Four hinges carry the lifting arm of a cart-towing robot. Each joins the end of a link to a fork, and needs a pivot.

- The fork's two cheeks are 4 mm thick and 104 mm apart over their outer faces, with 16.2 mm holes.
- Between them sits the link's end with two flanged polymer bushes, 16.04 mm in the bore and 12 mm long. Bushes and link together have 1.5 mm of end play, and the welded fork may be out by about as much.
- The link swings through 43°, slowly, a few hundred times a day.
- Worst load: 3 kN across the hinge, shared by the two bushes.
- A technician must be able to take the arm off with simple tools.
- Indoor air, no grease. 1,200 a year.

A headed pin with a clip comes out with no more than a screwdriver, so that is the form: a head 24 mm across and 3 mm thick, and at the far end a 12 mm groove for a standard E-clip. The groove begins 105.5 mm from the head. That is 1.5 mm more than the fork, so a fork welded slightly wide still takes its clip.

The shank is turned to 15.96 mm. Zinc adds about 0.016 mm to the diameter, and the pin still turns freely in the 16.04 mm bushes. It can therefore be plated all over, with no masking.

Each bush passes 1.5 kN to the cheek beside it, about 10 mm away: 15 Nm on a 16 mm pin is 37 MPa. The bushes see 1500 / (16 × 12) = 8 MPa, which dry polymer stands at this slow swing. They run on the zinc at first; where it wears through, C45 gives them a harder surface than mild steel. A 0.6 mm chamfer leads the end through the bushes.

The model, in FreeCAD:

```python
"""Lift pin."""

import FreeCAD as App
import Part
from FreeCAD import Vector

CHANNEL_X = 52
CLIPS = {10: (8, 16, 1), 12: (9, 18.5, 1.1), 16: (12, 23, 1.3)}  # DIN 6799 on each pin size: groove, outside, thickness
PINS = {"Lift pin": (16, 2 * CHANNEL_X, 5.5, 1.5)}


def turned(points):
    """Revolves a half section (radius, z) about z."""
    wire = Part.makePolygon([Vector(x, 0, z) for x, z in points + points[:1]])
    return Part.Face(wire).revolve(Vector(0, 0, 0), Vector(0, 0, 1), 360)


def pin(d, grip, tail, play):
    """A headed pin from z = 0 down, grooved for an E-clip. It runs 0.04 under its size."""
    groove, _, clip = CLIPS[d]
    r, a, b, end = d / 2 - 0.02, -grip - play, -grip - play - clip - 0.05, -grip - tail
    return turned([(0, end), (r - 0.6, end), (r, end + 0.6), (r, b), (groove / 2, b), (groove / 2, a), (r, a), (r, 0), (0.75 * d, 0), (0.75 * d, 2.5), (0.75 * d - 0.5, 3), (0, 3)])


result = pin(*PINS["Lift pin"])
Part.show(result)
```
